In a lockable knee hinge, this ring engages a fixed toothed ring and passes torque to the arm. Datum: hinge axis, w outward from the fixed ring's mounting face.

The fixed ring has 48 face teeth with 45 degree flanks, from w = 3.5 to 5.5, used between radii 34.5 and 39.6. Blocks stand beyond radius 40.3, and lands reach w = 5.2 outside radius 22.7. Six 12 mm pegs of the arm, on radius 27.5, guide your ring; the arm's floor is at w = 14, with a 21.3 bore countersunk to 25.3.

A spring 16 across pushes outward from w = -3 on the flange (15.8 x 1.5) of an 11 mm bush; that flange must seat at w = 18. A washer holds your ring shut at w = 22. To open, it moves out 3.5.

Worst case is 42 N m, with 1,135 N of thrust from the flanks. Make 6,000 a year.

Torque comes in at the teeth and leaves at the pegs, so this is a flat toothed ring with a hub for the spring and washer. Glass-filled PA6 is stiff enough, and moulding forms all 48 teeth at once along the draw.

The ring is 79.4 across, inside the fixed blocks, and 4.2 thick. Its back is at w = 10, so 0.5 is left to the arm's floor when open. The tooth crests are roofed to find the gaps, and stay 0.3 off the opposite roots.

Six 12.3 mm holes slide on the pegs. At 42 N m each takes 255 N, about 6 MPa over the 3.4 mm of straight bore.

The hub is 21 across with a 16.8 pocket for the spring. The thrust puts about 9 MPa in its 2.1 mm wall. Because thrust acts at the rim and is held at the hub, the plate would dish; cones on both faces thicken it toward the hub. A 4 mm end wall carries the bush.

The part in CadQuery (millimetres):

```python
"""Sliding ring. Its origin lies on the hinge axis at w = 5.8, on the face that carries the teeth, and z points outward.
Names that end in _W are distances from the product's middle plane, where w = 0 lies at 103."""

import math
import cadquery as cq

BOSS_W = 103
TEETH = 48
TOOTH_R, TOOTH_H, TOOTH_FLANK = (34.5, 39.6), 2, 45  # the flanks push the sliding ring out, so a loaded hinge lets go
TOOTH_TIP_GAP, TOOTH_PLAY, TOOTH_ROOF, TOOTH_LAND = 0.3, 0.15, 0.4, 0.4
FIXED_T, SLIDING_T = 3.5, 4.2
SLIDING_W = BOSS_W + FIXED_T + TOOTH_H + TOOTH_TIP_GAP
HUB_D, HUB_END_W, HUB_FLOOR, HUB_POCKET = 21, 125, 4, 16.8
HUB_ROOT, HUB_BACK = 2, (11, 21, 1.6)  # cones on both faces stiffen the sliding ring against the washer and the teeth's thrust
PEGS = 6
PEG_R = 27.5
PEG_D = 12
PEG_ROOT = 0.7
BUSH_D = 11


def tan(degrees):
    return math.tan(math.radians(degrees))


def teeth(first, rim=TOOTH_R[1]):
    """A crown of face teeth that stand on z = 0 and point down. Their roofed crests find the gaps."""
    meet = (TOOTH_H + TOOTH_TIP_GAP) / 2

    def section(height):
        radii = TOOTH_R[0] + height * 0.06, rim - 0.2 - height * 0.06
        corners = [(r, TOOTH_LAND / 2 if height == TOOTH_H else r * tan(90 / TEETH) - TOOTH_PLAY / 2 + (meet - height) * tan(TOOTH_FLANK)) for r in radii]
        return cq.Wire.makePolygon([(x, y, -height) for x, y in (*corners, *((x, -y) for x, y in reversed(corners)))], close=True)

    tooth = cq.Solid.makeLoft([section(height) for height in (0, TOOTH_H - TOOTH_ROOF, TOOTH_H)], True)
    return cq.Workplane().newObject([tooth.rotate((0, 0, 0), (0, 0, 1), first + 360 / TEETH * k) for k in range(TEETH)])


end, r, lead, (flat, foot, deep) = HUB_END_W - SLIDING_W, PEG_D / 2 + 0.15, PEG_ROOT + 0.1, HUB_BACK
rim = TOOTH_R[1] + 0.1
floor = end - HUB_FLOOR

ring = (
    cq.Workplane("XZ")
    .polyline([
        (flat, -deep), (foot, 0), (rim, 0), (rim - SLIDING_T * tan(2), SLIDING_T),
        (HUB_D / 2 + HUB_ROOT, SLIDING_T), (HUB_D / 2, SLIDING_T + HUB_ROOT),
        (HUB_D / 2 - 0.1, end - 0.5), (HUB_D / 2 - 0.6, end),
        (BUSH_D / 2, end), (BUSH_D / 2, floor),
        (HUB_POCKET / 2 - (floor + deep) * tan(0.6), floor), (HUB_POCKET / 2, -deep),  # room for the spring
    ])
    .close()
    .revolve(360, (0, 0, 0), (0, 1, 0))
    .copyWorkplane(cq.Workplane("XY", origin=(0, 0, SLIDING_T)))
    .polarArray(PEG_R, 0, 360, PEGS)
    .cskHole(2 * r, 2 * (r + lead), 90)
    .union(teeth(180 / TEETH))
)

result = ring
```
